A robot's wrist housing swings between two cheeks. A reducer holds it on one side, and this part is its pivot on the other. Distances run outward along the swing axis from the wrist centre. It sits in a 55 mm bore of the housing, against a face at 53 mm inside an 83 mm recess, with four M4 threads on a 67 mm circle. The pivot bearing, 55 x 80 x 13 mm, lies from 58 to 71 mm and must be free to slide on it. A hollow drive shaft turns through the middle at 4,300 rpm, in a 42 x 9 mm bearing from 42 mm, a 47 x 12 mm bearing ending at 71 mm, and a 37 x 7 mm oil seal between them. The tool's load puts about 2 kN across the pivot. It must come out for service. Build rate: 800 a year.

The pivot and the drive shaft share one axis, so I turn this part from C45 bar. Held by the finished journal, its spigot, inner bearing seat and seal seat are cut in one chucking and run true together.

The spigot is 54.98 mm in diameter and centres the part in the housing. A flange of 78 mm, 4 mm thick, lies in the recess and takes four countersunk M4 screws, so nothing rubs on the pivot bearing 1 mm away. The journal is also 54.98 mm, a sliding fit: the reducer alone fixes the housing sideways, and the two sides can't fight.

Inside the journal the 47 mm seat leaves 4 mm of wall. Under 2 kN that bends at only about 2 MPa. The web between the bearings holds the seal. Two extra M4 threads in the flange take jacking screws to draw the part out.

CAD program (build123d, mm):

```python
"""Trunnion."""

import math
from functools import cache
from typing import NamedTuple
from build123d import *

class Holes(NamedTuple):
    """Like holes in one face. The plane's z points out of the metal."""
    plane: Plane
    spots: tuple
    d: float
    depth: float
    kind: str = "clear"  # clear, ream and tap through go through; blind, dowel and tap end in the metal
    counterbore: tuple = ()
    countersink: float = 0


def facing(axis, at, x=0, y=0, z=0):
    """A plane that looks along "+X", "-Y" and so on, at that coordinate."""
    origin, normal, k = [x, y, z], [0, 0, 0], "XYZ".index(axis[1])
    origin[k], normal[k] = at, 1 if axis[0] == "+" else -1
    return Plane(tuple(origin), (0, 1, 0) if k == 0 else (1, 0, 0), tuple(normal))


def polar(radius, angle, about=(0, 0)):
    return about[0] + radius * math.cos(math.radians(angle)), about[1] + radius * math.sin(math.radians(angle))


def bolt_circle(diameter, count, start=0):
    return tuple(polar(diameter / 2, start + 360 * k / count) for k in range(count))


SEAT = 0.01  # interference of a bearing ring: k5 shaft, M6 bore
PILOT_FIT = 0.02
PITCH = {3: 0.5, 4: 0.7, 5: 0.8, 6: 1, 8: 1.25, 10: 1.5, 12: 1.75, 16: 2, 20: 2.5}
TAP_DRILL = {3: 2.5, 4: 3.3, 5: 4.2, 6: 5, 8: 6.8, 10: 8.5, 12: 10.2, 16: 14, 20: 17.5}
CLEAR = {3: 3.4, 4: 4.5, 5: 5.5, 6: 6.6, 8: 9, 10: 11, 12: 13.5, 16: 17.5, 20: 22}
DRILL_POINT, JIG_POINT = 140, 118
BLIND = ("blind", "dowel", "tap")
BELT_FLOOR = -71
SWIVEL_SIDES = (-58, 50)
BEVEL_BACK = 40
SHIM, CARTRIDGE_D, CARTRIDGE_FLANGE = 2, 55, (78, 5)
CARTRIDGE_FROM, CARTRIDGE_TO = BEVEL_BACK + SHIM, -BELT_FLOOR
SHAFT_D = 15
HOLLOW_D = 25
SWIVEL_BEARING = (55, 80, 13)
BEVEL_BEARINGS = {SHAFT_D: {"6002": (15, 32, 9), "6202": (15, 35, 11)}, HOLLOW_D: {"6905": (25, 42, 9), "6005": (25, 47, 12)}}
SHAFT_SEALS = {12: (19, 3), 15: (28, 7), 25: (37, 7), 30: (40, 7)}
CARTRIDGE_SCREWS = bolt_circle(67, 4, 45)
TRUNNION_FLANGE = (-SWIVEL_SIDES[0] - CARTRIDGE_FLANGE[1], CARTRIDGE_TO - SWIVEL_BEARING[2] - 1)
TRUNNION_HOLES = (Holes(facing("+Z", TRUNNION_FLANGE[1]), CARTRIDGE_SCREWS, CLEAR[4], TRUNNION_FLANGE[1] - TRUNNION_FLANGE[0], countersink=9),
                  Holes(facing("+Z", TRUNNION_FLANGE[1]), bolt_circle(67, 2), 4, TRUNNION_FLANGE[1] - TRUNNION_FLANGE[0], "tap through"))  # two jacking threads


def polygon(corners, plane=Plane.XY):
    """A sketch through corners (u, v), or (u, v, radius) where one is rounded."""
    with BuildSketch(plane) as sketch:
        Polygon(*[corner[:2] for corner in corners], align=None)
        for u, v, *radius in corners:
            if radius:
                fillet(sketch.vertices().sort_by_distance((u, v, 0))[0], radius[0])
    return sketch.sketch


def chamfered(profile):
    """A turned profile of (diameter, z) or (diameter, z, chamfer) corners, as plain (diameter, z) points."""
    points = []
    for k, (d, z, *chamfer_size) in enumerate(profile):
        if not chamfer_size:
            points.append((d, z))
            continue
        for other in (profile[k - 1], profile[(k + 1) % len(profile)]):
            share = chamfer_size[0] / math.hypot((other[0] - d) / 2, other[1] - z)
            points.append((d + (other[0] - d) * share, z + (other[1] - z) * share))
    return points


def turn(profile, plane=Plane.XY, mode=Mode.ADD, arc=360):
    """Revolves a profile about the plane's z."""
    section = polygon([(d / 2, z) for d, z in chamfered(profile)], Plane(plane.origin, plane.x_dir, -plane.y_dir))
    revolve(section, Axis(plane.origin, plane.z_dir), arc, mode=mode)


def turned(profile):
    with BuildPart() as piece:
        turn(profile)
    return piece.part


def drill_depth(holes):
    """How deep the drill's full diameter goes."""
    return holes.depth + {"tap": 3 * PITCH.get(holes.d, 0), "dowel": 1}.get(holes.kind, 0)


def drill_size(holes):
    return TAP_DRILL[holes.d] if "tap" in holes.kind else holes.d - (0 if holes.kind in ("clear", "blind") else 0.2 if holes.d < 13 else 0.5)


def drill(*patterns):
    for holes in patterns:
        d, depth = holes.d, holes.depth
        profile = [(0, 0.5), (d, 0.5)]
        if holes.counterbore:
            profile[1:] = [(holes.counterbore[0], 0.5), (holes.counterbore[0], -holes.counterbore[1]), (d, -holes.counterbore[1])]
        if holes.countersink:
            profile[1:] = [(holes.countersink + 1, 0.5), (d, (d - holes.countersink) / 2)]
        profile.append((d, -depth))
        if holes.kind in BLIND:
            core, deep, angle = drill_size(holes), drill_depth(holes), JIG_POINT if holes.kind == "blind" else DRILL_POINT
            profile += [*([(core, -depth), (core, -deep)] if deep > depth else []), (0, -deep - core / 2 / math.tan(math.radians(angle / 2)))]
        else:
            profile.append((0, -depth))
        tool = turned(profile)
        add([holes.plane.location * Pos(*spot) * tool for spot in holes.spots], mode=Mode.SUBTRACT)


def seal_web(d):
    """Where the web between a bevel shaft's bearings starts and ends."""
    near, far = BEVEL_BEARINGS[d].values()
    return CARTRIDGE_FROM + near[2], CARTRIDGE_TO - far[2]


def bevel_bore(d):
    """A bearing seat at each end and the seal's seat in the web, in falling z."""
    (near, far), (start, end), seal = (sizes[1] - SEAT for sizes in BEVEL_BEARINGS[d].values()), seal_web(d), SHAFT_SEALS[d][0]
    return (far, CARTRIDGE_TO, 0.5), (far, end), (seal, end, 0.5), (seal, start), (near, start), (near, CARTRIDGE_FROM, 0.5)


TRUNNION_PROFILE = ((CARTRIDGE_D - PILOT_FIT, CARTRIDGE_FROM, 0.8), (CARTRIDGE_D - PILOT_FIT, TRUNNION_FLANGE[0]), *((CARTRIDGE_FLANGE[0], z, 0.3) for z in TRUNNION_FLANGE),
                    (SWIVEL_BEARING[0] - PILOT_FIT, TRUNNION_FLANGE[1]), (SWIVEL_BEARING[0] - PILOT_FIT, CARTRIDGE_TO, 0.5), *bevel_bore(HOLLOW_D))


@cache
def make_trunnion():
    """The wrist housing's journal, which floats in the pivot bearing; the hollow drive shaft runs inside it."""
    with BuildPart() as trunnion:
        turn(TRUNNION_PROFILE)
        drill(*TRUNNION_HOLES)
    return trunnion.part


result = make_trunnion()
```
